Right-hand support of a toy tank's cannon. Origin at the cannon's pivot: x forward, y up, z outward from the middle plane, mm.

- Cannon: trunnion 34.6 across, ending at z 26.9. Its flank is at z 17.5, its chin at z 14, its brow above the drum at z 19.5. It tips through 25°.
- Clear lamp dome: 31.8 across, rim at z 28.75, screwed to the trunnion from inside and turning with it.
- Turret base: side at z 12; boss facing down at x −19, y −23.6, z 5.6, for a 2.6 screw, reached through a slot in the side 8.4 wide, open below and up to y −23.4; notch 8.3 wide at x 10.3, y −24.6.
- Opposite cheek: meets at z 0 on that notch's axis with a peg 5.4 across, 1.5 long, and a screw pilot.
- Hull top: y −29.5.
- Load: half of a 90 N pull on the cannon, and the cheek must not spread.
- 100,000 a year.

The cheek is a hollow ABS injection moulding with 1.5 mm walls. A solid one thick enough for the drum would sink.

Its drum, 38.6 across, has a 34.8 bore for the trunnion. At the bore's end a ledge 1.4 thick reaches in to 28.8 across. It lies between trunnion and dome with 0.2 and 0.25 clearance. Since those two are screwed together, the cannon itself keeps the cheek from spreading.

Below, a boss runs in to the middle plane, takes the other cheek's peg in a 5.6 socket and holds the cross screw's head. It sits in the base's notch and bears against the top when the cannon is pulled up. At the rear a tab 8 wide and about 3 thick goes under the base's boss, with two gussets to the outer wall. Its screw hole is the only feature that needs a side action.

The inner face steps from z 14.4 to 17.9 to clear the wider flank. The lug above the drum starts at z 19.9, 0.4 clear of the brow.

The model, in build123d:

```python
"""Right cheek."""

import math
from functools import cache
from build123d import *

ARC = "arc"  # marks the middle point of an arc in an outline
WALL = 1.5
DRAFT = 1.2
CORE_DRAFT = 0.6
PLAY, LEAD_IN = 0.2, 0.3
CLEAR_D = 3
BOSS_D = 5.4
HEAD_ROOM = 5.5
TOWER_Y = 12
CROSS_SCREW, CROSS_BOSS_D, TAB_SCREW, TAB_W, TAB_T, TAB_Z = (10.3, -24.6), 7.9, (-19, 5.6), 8, 3, -26.6
TRUNNION_R, TRUNNION_END = 17.3, 26.9
CHEEK_IN, CHEEK_STEP, CHEEK_FACE, CHEEK_STEP_Z = 14.4, 17.9, 24.6, -12.4
CHEEK = [(-30.4, -12.6), (-24.6, -29.3), (15.4, -29.3), (19.6, -22.6), (12, -12), (-16, 8)]
CHEEK_TOP = [(-29.6, -12.7), (-25.2, -24.2), (11.6, -24.2), (11.9, -22), (9, -12), (-15.6, 7.2)]
DRUM_R, DRUM_END, BEZEL_R, BEZEL_GROOVE = 19.3, 29.8, 16.1, (16.9, 17.6)
LEDGE_R, LEDGE = 14.4, (TRUNNION_END + PLAY, 28.5)  # it runs between trunnion and dome, so the cannon ties the cheeks together
LUG, LUG_FACES, LUG_STUD = [(-25.2, 28.8), (-14.6, 11.6), (-1.5, 18.2), (-11.6, 28.3)], (19.9, 22.6), (-13, 21.3, 3.3)


def inset(outline, by):
    """The outline with every edge moved inward."""
    p, n = [complex(*q[:2]) for q in outline], len(outline)
    way = lambda i, j: (p[j % n] - p[i % n]) / abs(p[j % n] - p[i % n])
    inward = 1j if sum((p[i - 1].conjugate() * p[i]).imag for i in range(n)) > 0 else -1j
    moved = []
    for i, q in enumerate(outline):
        before, after = way(i - 1, i), way(i, i + 1)
        if ARC in q:
            before = after = before * after / way(i - 1, i + 1)
        if ARC in outline[i - 1]:
            before *= way(i - 2, i) / way(i - 2, i - 1)
        if ARC in outline[(i + 1) % n]:
            after *= way(i, i + 2) / way(i + 1, i + 2)
        spot = p[i] + by * inward * (before + after) / (1 + (before.conjugate() * after).real)
        moved.append((spot.real, spot.imag, *q[2:]))
    return moved


def loop(outline, plane=Plane.XY):
    """The outline as a closed wire of lines and arcs."""
    p, n = [plane.from_local_coords(q[:2]) for q in outline], len(outline)
    return Wire([Edge.make_three_point_arc(p[i], p[(i + 1) % n], p[(i + 2) % n]) if ARC in outline[(i + 1) % n] else Edge.make_line(p[i],
            p[(i + 1) % n])
                 for i in range(n) if ARC not in outline[i]])


def lofted(*levels, plane=Plane.XY):
    """A ruled solid through (height, outline) levels."""
    return Solid.make_loft([loop(outline, plane.offset(height)) for height, outline in levels], ruled=True)


def prism(outline, start, end, draft=DRAFT, bevel=0, plane=Plane.XY):
    """The outline drawn from start to end, narrowing by the draft, with a bevel round its far edge."""
    lean, edge = math.tan(math.radians(draft)), end - math.copysign(bevel, end - start)
    levels = [(start, outline), (edge, inset(outline, lean * abs(edge - start)))]
    return lofted(*levels, *[(end, inset(levels[1][1], bevel))] * bool(bevel), plane=plane)


def box(x0, x1, y0, y1):
    return [(x0, y0), (x1, y0), (x1, y1), (x0, y1)]


def pad(x0, x1, y0, y1, start, end, draft=DRAFT, bevel=0):
    return prism(box(x0, x1, y0, y1), start, end, draft, bevel)


def turned(profile, x=0, y=0):
    """A half section (radius, z) revolved about an axis along z."""
    return Solid.revolve(Face(loop(profile, Plane.XZ)), 360, Axis.Z).translate((x, y, 0))


def post(x, y, d, tip, root, draft=CORE_DRAFT):
    """A round post or pocket, d across at its tip and wider by the draft at its root."""
    return turned([(0, tip), (d / 2, tip), (d / 2 + abs(root - tip) * math.tan(math.radians(draft)), root), (0, root)], x, y)


def bore(x, y, d, mouth, floor):
    """A straight hole with a lead-in at its mouth."""
    return turned([(0, mouth), (d / 2 + LEAD_IN, mouth), (d / 2, mouth + math.copysign(LEAD_IN, floor - mouth)), (d / 2, floor), (0, floor)], x, y)


@cache
def cheek_form(wall=0):
    with BuildPart() as form:
        add(lofted((CHEEK_IN, inset(CHEEK, wall)), (20.4 - wall / 2, inset(CHEEK, wall + 0.15)), (CHEEK_FACE - wall, inset(CHEEK_TOP, wall * 0.7))))
        if wall:
            add(post(0, 0, 2 * TRUNNION_R + PLAY, LEDGE[0], CHEEK_IN))
        else:
            add(turned([(0, CHEEK_IN), (DRUM_R, CHEEK_IN), (DRUM_R - 0.25, DRUM_END - 1), (DRUM_R - 1, DRUM_END), (0, DRUM_END)]))
    return form.part


def cheek_relief():
    """Room for the cannon's flank behind the upper part of the cheek."""
    return lofted((CHEEK_IN - 1, box(-60, 60, CHEEK_STEP_Z - 0.4, 60)), (CHEEK_STEP, box(-60, 60, CHEEK_STEP_Z, 60)))


@cache
def cheek():
    """What the two cheeks have in common."""
    x, y, r = LUG_STUD
    tab_x, tab_y = TAB_SCREW
    with BuildPart() as room:
        add(cheek_form(WALL))
        add(post(0, 0, 2 * DRUM_R - 0.6, CHEEK_STEP - 1, CHEEK_FACE) - post(0, 0, 2 * TRUNNION_R + PLAY, LEDGE[0], CHEEK_IN),
            mode=Mode.SUBTRACT)
    with BuildPart() as side:
        add(cheek_form())
        add(prism(LUG, *LUG_FACES, bevel=1) - prism(inset(LUG, 1.8), LUG_FACES[1], LUG_FACES[1] - 0.3))  # with a sunk field
        add(turned([(0, LUG_FACES[1] - 1), (r, LUG_FACES[1] - 1), (r - 0.1, LUG_FACES[1] + 0.7), (r - 0.7, LUG_FACES[1] + 0.7),
                    (r - 0.9, LUG_FACES[1] + 0.3), (0, LUG_FACES[1] + 0.3)], x, y))
        with Locations(Location((x, y, LUG_FACES[1] + 0.3), 55)):
            Box(2 * r - 2.4, 0.8, 0.8, mode=Mode.SUBTRACT)  # dummy screw slot
        add(room.part, mode=Mode.SUBTRACT)
        add(cheek_relief(), mode=Mode.SUBTRACT)
        add([post(0, 0, 2 * BEZEL_R, LEDGE[1], DRUM_END), post(0, 0, 2 * LEDGE_R, *LEDGE), turned(box(*BEZEL_GROOVE, DRUM_END - 0.3, DRUM_END))],
            mode=Mode.SUBTRACT)
        tab = lofted((tab_y - 4, box(tab_x - TAB_W / 2 + 0.2, tab_x + TAB_W / 2 - 0.2, TAB_Z + 0.05, TAB_Z + TAB_T - 0.05)),
                     (CHEEK_FACE, box(tab_x - TAB_W / 2, tab_x + TAB_W / 2, TAB_Z - 0.2, TAB_Z + TAB_T + 0.2)))
        gussets = [lofted(*[(z, box(tab_x + at - half, tab_x + at + half, TAB_Z + 1, TAB_Z + TAB_T + high))
                            for z, half, high in ((TOWER_Y, 0.7, -0.1), (CHEEK_FACE, 0.85, 11))]) for at in (-2.4, 2.4)]
        add((tab + gussets) & (cheek_form() + pad(-40, 0, -29, -18, 0, CHEEK_IN + 0.1, 0)))
        add(Solid.make_cylinder(CLEAR_D / 2, TAB_T + 2, Plane((tab_x, TAB_Z - 1, tab_y), z_dir=(0, 1, 0))), mode=Mode.SUBTRACT)
    return side.part


def cross_boss(d, tip):
    x, y = CROSS_SCREW
    web = pad(x - 0.45 * d, x + 0.45 * d, CHEEK[1][1] + 1, y, CHEEK_IN, CHEEK_FACE, -CORE_DRAFT)  # ties it to the lower wall
    return (post(x, y, d, tip, CHEEK_FACE) + web) & (cheek_form() + pad(0, 20, -32, -18, tip, CHEEK_IN + 0.1, 0))


with BuildPart() as right:
    add(cheek())
    add(cross_boss(CROSS_BOSS_D - 0.2, 0))
    add([post(*CROSS_SCREW, HEAD_ROOM - 0.3, 2 * WALL, CHEEK_FACE), bore(*CROSS_SCREW, CLEAR_D, 2 * WALL, 0),
         bore(*CROSS_SCREW, BOSS_D + PLAY, 0, WALL)], mode=Mode.SUBTRACT)

result = right.part
```
